Design the tread for the driven wheels of an 11 kg robotic mower that must climb a 35 % slope on grass.

Datum: the wheel axis at the inner face of the wheel; z outward; r is radius; mm.

- It sits on a polypropylene rim: r = 94 at z = 0, 93.3 at z = 38, 89 at z = 45.5, 81 at z = 48.6. From there a lip at r = 81 runs on to z = 51.6.
- The axle stands 105 above firm ground.
- Keep between z = 0 and 53.
- Each wheel carries 38 N and pushes with up to 67 N at the ground.
- The tread must not creep on the rim.
- Wet grass, soil, sun and frost; paved paths now and then.
- 60,000 a year.

Grip on wet grass comes from edges that dig in, so the tyre has eighteen cross lugs. They stand 7 mm above the tread and reach r = 105, at a pitch of 37 mm. They also wrap round the outer shoulder.

I mould the tyre in TPE straight over the rim. A grade made for polypropylene bonds to it, so the tyre cannot creep, and no one has to stretch a loose ring over the wheel.

If one lug takes the full 67 N at its tip, its root sees 67 × 7 / (50 × 4.5² / 6), about 2.8 MPa. The lug is 5.5 mm thick at z = 24 and thins by 1 degree a side toward both faces, to about 4.5 mm. The mould parts at z = 24, where the radius is largest, so both halves draw without slides.

Between the lugs the tread is about 4 mm thick over the rim, with pads raised by 1.3 mm on the outer half. At the outer face the tyre closes against the rim's lip.

The model, in CadQuery:

```python
"""Tyre."""

import math
import cadquery as cq

DRAFT = 1
WHEEL_D = 210
WHEEL_W = 52
AXLE_Z = WHEEL_D / 2
LUGS = 18
LUG_T = 5
TYRE_PARTING = 24
LUG = [(95, 0.5), (102, 0.5), (104.8, 16), (AXLE_Z, TYRE_PARTING), (104.7, 45), (103, 50), (89, 51.6), (86, 48), (95, 40)]
RIM_OUTSIDE = [(94, 0), (93.3, 38), (89, 45.5), (81, 48.6)]
TREAD = [(97.6, 0), (98, TYRE_PARTING), (97.5, 39.5), (92, 48.4), (81, 51.4)]
PAD = [(96, TYRE_PARTING), (99.3, TYRE_PARTING), (99, 41), (94, 48.2), (92, 46), (96, 39)]


def lean(height, draft=DRAFT):
    return abs(height) * math.tan(math.radians(draft))


def section(points):
    """A closed profile in the XZ plane through points (r, z), to revolve or extrude."""
    return cq.Workplane("XZ").polyline(points).close()


def turned(points, angle=360):
    return section(points).revolve(angle, (0, 0), (0, 1))


flank = [((LUG_T + 0.5) / 2 - lean(z - TYRE_PARTING), z) for z in (0, TYRE_PARTING, WHEEL_W)]
taper = (
    cq.Workplane("YZ", origin=(75, 0, 0))
    .polyline(flank + [(-y, z) for y, z in reversed(flank)])
    .close()
    .extrude(40)
)
lug = section(LUG).extrude(LUG_T / 2 + 1, both=True).intersect(taper)
pad = turned(PAD, 360 / LUGS - 6.8).rotate((0, 0, 0), (0, 0, 1), 3.4)

# a solid disc with its lugs and pads, then the room for the rim
tyre = turned([(0, 0), *TREAD, (0, TREAD[-1][1])])
for feature in (lug, pad):
    tyre = tyre.union(cq.Workplane("XY").polarArray(0, 0, 360, LUGS).eachpoint(feature))
rim = turned([(0, -1), (RIM_OUTSIDE[0][0], -1), *RIM_OUTSIDE, (RIM_OUTSIDE[-1][0], WHEEL_W), (0, WHEEL_W)])
tyre = tyre.cut(rim, clean=False)

result = tyre
```
